Grippers bolt to this part, the last one of a robot's wrist. Heights count from the output face of the reducer that turns it.

- Reducer: face 128 mm across, centring boss 60 mm across and 8 high, twelve M8 threads 18 deep on a 100 mm circle, the first at 15°.
- The reducer's fixed rim surrounds it with a bore of 161 mm up to a height of 10 mm.
- Tool side to ISO 9409-1-125-6-M10: centring bore 80 mm, six M10 on 125 mm with the first at 30°, and a 10 mm dowel hole on that circle at 0°.
- A 5 mm gauge pin comes in radially through the rim, at a height of 5 mm and 0°.
- Load 110 kg, centred 250 mm ahead and 200 mm aside; torque 1,000 N m at peak.
- Tools are changed often, amid coolant.
- Quantity: 600 a year.

Frequent tool changes wear threads and the centring bore, so this is steel rather than aluminium: quenched and tempered 42CrMo4, turned from bar and blackened, since paint would spoil the fits.

A 160 mm disc, 20 mm thick, runs in the rim with 0.5 mm all round and puts the tool's face 10 mm clear of it. The same thickness gives the M10 threads twice their diameter. On one side a 60 mm bore centres on the reducer's boss; on the other the 80 mm bore is 8 mm deep.

Twelve M8 screws hold the disc, with heads sunk 9 mm deep so that the tool lies flat. At about 25 kN each, friction carries 12 × 25 × 0.12 × 0.05 = 1.8 kN m, above the 1,000 N m peak, so no dowel is needed there. Their counterbores keep 6.7 mm from the M10 holes and 2.5 mm from the centring bore.

A blind 5 mm hole in the edge, in line with the dowel, takes the gauge pin.

The model, in build123d:

```python
"""Tool flange. z counts from the wrist's centre toward the tool; the reducer's output face lies at z = 210."""

import math
from typing import NamedTuple
from build123d import *

PX = (1, 0, 0)
PY = (0, 1, 0)
UP = (0, 0, 1)
TAP_DRILL = {3: 2.5, 4: 3.3, 5: 4.2, 6: 5, 8: 6.8, 10: 8.5, 12: 10.2, 16: 14, 20: 17.5, 24: 21}


def facing(way, x=0, y=0, z=0):
    """The plane through a point that looks along one of the six ways."""
    return Plane((x, y, z), x_dir=PY if way[0] else PX, z_dir=way)


def polar(radius, angle):
    return radius * math.cos(math.radians(angle)), radius * math.sin(math.radians(angle))


def circle_of(radius, count, first=0):
    return [polar(radius, first + 360 * k / count) for k in range(count)]


class Holes(NamedTuple):
    """Like holes in one face. With a thread length, d is the thread; sink is a counterbore's diameter and depth."""
    face: Plane
    spots: list
    d: float
    depth: float
    thread: float = 0
    sink: tuple = (0, 0)

    def places(self, lift=0):
        return [self.face.location * Pos(u, v, lift) for u, v in self.spots]

    def seats(self):
        return self.places(-self.sink[1])


class Turned(NamedTuple):
    """A stepped round piece along z from start: (diameter, where that step ends), outside and inside."""
    start: float
    outside: list
    inside: list = []
    lead: float = 0.5


WRIST_L = 230
ZERO_PINS = (10, 10, 10, 8, 8, 5)
TOOL_T = 20
CASE_6_R = 98
CARRIER_6_SPOTS = circle_of(50, 12, 15)
SIDE_PILOT = 60
TOOL_D, TOOL_PCD, TOOL_PILOT = 160, 125, 80  # ISO 9409-1-125-6-M10
CASE_6_ZERO = Holes(facing(PX, CASE_6_R, 0, WRIST_L - 15), [(0, 0)], ZERO_PINS[5], 19)
TOOL_ZERO = Holes(CASE_6_ZERO.face.offset(TOOL_D / 2 - CASE_6_R), [(0, 0)], ZERO_PINS[5], 7)
TOOL_FLANGE = Turned(WRIST_L - TOOL_T, [(TOOL_D, WRIST_L)], [(SIDE_PILOT, WRIST_L - 8), (TOOL_PILOT, WRIST_L)], 1)
TOOL_HOLES = Holes(facing(UP, z=WRIST_L), circle_of(TOOL_PCD / 2, 6, 30), 10, TOOL_T, TOOL_T)
TOOL_DOWEL = Holes(TOOL_HOLES.face, [(TOOL_PCD / 2, 0)], 10, 12)
TOOL_SCREW_HOLES = Holes(TOOL_HOLES.face, CARRIER_6_SPOTS, 9, TOOL_T, sink=(15, 9))


def outline(corners, plane=Plane.XZ):
    """A polygon of corners (u, v) or (u, v, fillet radius)."""
    ends = []
    for before, here, after in zip(corners[-1:] + corners[:-1], corners, corners[1:] + corners[:1]):
        p = Vector(*here[:2])
        if len(here) == 2:
            ends.append([p])
            continue
        a, b = (Vector(*before[:2]) - p).normalized(), (Vector(*after[:2]) - p).normalized()
        half = math.acos(a.dot(b)) / 2
        run = here[2] / math.tan(half)
        ends.append([p + a * run, p + (a + b).normalized() * (here[2] / math.sin(half) - here[2]), p + b * run])
    return closed(ends, plane)


def closed(stretches, plane=Plane.XY):
    """A face bounded by points and three-point arcs, with straight lines between them."""
    edges = []
    for here, after in zip(stretches, stretches[1:] + stretches[:1]):
        if len(here) == 3:
            edges.append(Edge.make_three_point_arc(*here))
        if (Vector(here[-1]) - Vector(after[0])).length > 1e-6:
            edges.append(Edge.make_line(here[-1], after[0]))
    face = Face(Wire(edges))
    return plane.location * (face if face.normal_at().Z > 0 else -face)


def spun(corners, plane=Plane.XY):
    """The solid that corners (radius, height) sweep about a plane's normal."""
    with BuildPart() as body:
        revolve(outline(corners), axis=Axis.Z)
    return plane.location * body.part


def drill(*patterns):
    for holes in patterns:
        steps = [holes.sink] * bool(holes.sink[0]) + ([(holes.d, holes.thread), (TAP_DRILL[holes.d], holes.depth)] if 0 < holes.thread < holes.depth else [(holes.d, holes.depth)])
        tool = spun(bore_corners(steps, 0))
        with Locations(*holes.places()):
            add(tool, mode=Mode.SUBTRACT)


def bore_corners(steps, lead):
    corners, top = [(0, 0)] + [(steps[0][0] / 2 + lead, 0)] * bool(lead), lead
    for d, depth in steps:
        corners += [(d / 2, -top), (d / 2, -depth)]
        top = depth
    return corners + [(0, -top)]


def contour(shape, side):
    """(radius, z) along the outside (side 1) or the bore (side -1) of a turned piece. Each corner that looks to an end has a lead-in."""
    steps = shape.outside if side > 0 else shape.inside
    sizes, points, low = [side * d for d, _ in steps], [], shape.start
    for k, (d, high) in enumerate(steps):
        first, last = (d > 0 and all(s < sizes[k] - 2 * shape.lead for s in others) for others in (sizes[:k], sizes[k + 1:]))
        points += [(d / 2 - side * shape.lead, low), (d / 2, low + shape.lead)] if first else [(d / 2, low)]
        points += [(d / 2, high - shape.lead), (d / 2 - side * shape.lead, high)] if last else [(d / 2, high)]
        low = high
    return points or [(0, shape.start), (0, shape.outside[-1][1])]


def half_section(shape):
    return outline(list(dict.fromkeys(contour(shape, 1) + contour(shape, -1)[::-1])))


def turned(shape, *holes):
    with BuildPart() as piece:
        revolve(half_section(shape), axis=Axis.Z)
        drill(*holes)
    return piece.part


result = turned(TOOL_FLANGE, TOOL_HOLES, TOOL_DOWEL, TOOL_SCREW_HOLES, TOOL_ZERO)
```
